Under a robot's base is a Ø200 opening through which the motor is changed; it needs a closure that keeps tools and wires out of the cables once the arm stands on its pedestal. The closure sits in a recess Ø228 and 4.5 mm deep, measured up from the mounting face, with four M4 threads on a Ø214 circle. Nothing, screw heads of 2.2 mm included, may reach the mounting face, and the motor ends 51 mm above it. Indoors, no load but its own weight, 500 a year.

The recess's depth sets the thickness: 2 mm of sheet and a 2.2 mm button head make 4.2 mm, which stays 0.3 mm clear of the pedestal. A 3 mm plate would push the heads out and make the base rock.

It is a plain disc of DC01 steel, laser cut and zinc plated, the cheapest piece that does the job. At Ø226 it has 1 mm of play all round in the recess and overlaps the opening by 13 mm. Four 4.5 mm holes match the threads. With the motor so far above, it needs no dishing and no insulation.

The part in FreeCAD (millimetres):

```python
"""Bottom plate. z = 0 lies on the recess's floor, 4.5 mm above the mounting face, and z points down to the pedestal."""

import math

import FreeCAD as App
import Part
from FreeCAD import Vector

CLEAR = {3: 3.4, 4: 4.5, 5: 5.5, 6: 6.6, 8: 9}
HATCH_PCD = 214
PLATE_T = 2


def polar(r, angle):
    return r * math.cos(math.radians(angle)), r * math.sin(math.radians(angle))


def ring(pcd, count, start=0):
    return [polar(pcd / 2, start + 360 * k / count) for k in range(count)]


plate = Part.makeCylinder((HATCH_PCD + 12) / 2, PLATE_T)
holes = [
    Part.makeCylinder(CLEAR[4] / 2, PLATE_T + 2, Vector(x, y, -1))
    for x, y in ring(HATCH_PCD, 4, 45)
]

result = plate.cut(holes)
Part.show(result)
```
